- When a large solar drone lands, its wings sag until each inner panel's outer end touches the grass. This part takes that contact and slides.
- Datum: the point under the main spar where the end rib's outboard face meets the flat lower skin.
- The rib is 3 mm thick and lies inboard of the datum. The skin, only 0.06 mm thick, is flat from 268 mm ahead to far behind. When the drone stands on level ground, the skin slopes 2.2° down to the trailing edge, 1240 mm behind the datum.
- Nothing may reach outboard, where the wing joint's glued foam cover begins.
- The skin must stay at least 60 mm off the ground.
- Load in a 2.5 g landing: the wing's own moment of 20.3 kNm, less the 9 kNm that the root carries, over 16.2 m, or 700 N upward. Friction adds 350 N fore and aft.
- 12 a year.

The skin cannot carry 700 N, so the load must go straight into the rib. I stand a 6 mm blade directly under it, with a foot that reaches 30 mm inboard and spreads the glue. Printing in PA12 makes blade, foot and gussets in one piece, without tools for twelve a year.

The blade is 110 mm deep. Friction then tips it with 350 N x 110 mm = 38.5 Nm, which moves the 700 N load 55 mm aft. The sole is parallel to the skin, so on level ground it bears on the rear end of its flat, another 40 mm aft. At 95 mm off centre the load lies outside the middle third of a 320 mm foot (53 mm), so the glue is pulled at the front.

The trailing edge sets this depth. It lies 1240 mm x sin 2.2° = 48 mm lower than the skin at the blade, and the sole 112 mm lower, which leaves 64 mm where 60 mm is asked. A blade 80 mm deep would leave only 34 mm.

The sole is flat for 80 mm and curves up into long ramps, so it rides over grass in both directions. Three triangular windows lighten the blade, and two 3 mm gussets tie it to the foot.

Sideways the skid needs help from the wing: only 3 mm of the foot's width lies under the rib, and the rest on bare skin. In a slide 10° askew, friction pushes the sole sideways with 60 N. That is 6.6 Nm, which would pull on this narrow strip of glue with some 14 MPa and tear the skid off. I therefore ask the wing's designer for a plywood strip 320 x 27 x 9 mm over the foot, glued into the corner between rib and skin. Without it the skid must not fly. With it the whole foot bears. The load lies 95 mm aft of the foot's middle and, in this slide, up to 21 mm outboard of it. The glue is then pulled with 700 N / (320 mm x 30 mm) x (6 x 95/320 + 6 x 21/30 - 1), or only 0.4 MPa.

CAD program (FreeCAD, mm):

```python
"""Wing skid. Its blade stands under the outer load rib, and its foot reaches inboard."""

import math
import FreeCAD as App
import Part
from FreeCAD import Vector

TRUSS_CORNER = 4
WING_SKID = (320, 30, 110, 6)  # length, foot, depth, thickness; the depth keeps the trailing edge 64 off the ground


def sin(angle):
    return math.sin(math.radians(angle))


def cos(angle):
    return math.cos(math.radians(angle))


def block(x0, x1, y0, y1, z0, z1):
    return Part.makeBox(x1 - x0, y1 - y0, z1 - z0, Vector(x0, y0, z0))


def hull(*circles):
    """The outline round circles (y, z, radius) that are given counterclockwise."""
    tangents = []
    for (y0, z0, r0), (y1, z1, r1) in zip(circles, circles[1:] + circles[:1]):
        way = math.degrees(math.atan2(z1 - z0, y1 - y0) - math.acos((r0 - r1) / math.hypot(y1 - y0, z1 - z0)))
        start = Vector(0, y0 + r0 * cos(way), z0 + r0 * sin(way))
        end = Vector(0, y1 + r1 * cos(way), z1 + r1 * sin(way))
        tangents.append((way, start, end))
    edges = []
    for k, (y, z, r) in enumerate(circles):
        (before, _, last), (after, start, end) = tangents[k - 1], tangents[k]
        middle = before + (after - before) % 360 / 2
        edges.append(Part.Arc(last, Vector(0, y + r * cos(middle), z + r * sin(middle)), start).toShape())
        edges.append(Part.LineSegment(start, end).toShape())
    return Part.Face(Part.Wire(edges))


def windows(nodes, bar):
    """The round-cornered triangles between the bars of a truss that zigzags through the nodes."""
    faces = []
    for corners in zip(nodes, nodes[1:], nodes[2:]):
        a, b, c = [Vector(0, y, z) for y, z in corners]
        sides = [(b - c).Length, (c - a).Length, (a - b).Length]
        centre = (a * sides[0] + b * sides[1] + c * sides[2]) * (1 / sum(sides))
        turn = (b - a).cross(c - a).x
        share = 1 - (bar / 2 + TRUSS_CORNER) * sum(sides) / abs(turn)
        if share > 0.15:
            points = [centre + (q - centre) * share for q in ((a, b, c) if turn > 0 else (a, c, b))]
            faces.append(hull(*[(p.y, p.z, TRUSS_CORNER) for p in points]))
    return faces


length, foot, depth, thickness = WING_SKID
half = length / 2
across = Vector(-thickness, 0, 0)

blade = hull((half - 4, -4, 4), (4 - half, -4, 4), (-40, 30 - depth, 30), (40, 30 - depth, 30)).extrude(across)
openings = windows([(14 - half, -4), (-58, 12 - depth), (-58, -4)], 12) + windows([(half - 14, -4), (58, 12 - depth), (58, -4)], 12)
openings += windows([(-58, -4), (0, 8 - depth), (58, -4)], 12)
for opening in openings:
    blade = blade.cut(opening.extrude(across))

parts = [block(-foot, 0, -half, half, -2, 0)]
for y in (-58, 58):
    outline = [Vector(-foot, y - 1.5, -1), Vector(-1, y - 1.5, -1), Vector(-1, y - 1.5, 20 - depth)]
    gusset = Part.Face(Part.makePolygon(outline + outline[:1]))
    parts.append(gusset.extrude(Vector(0, 3, 0)))

result = blade.multiFuse(parts).removeSplitter()
Part.show(result)
```
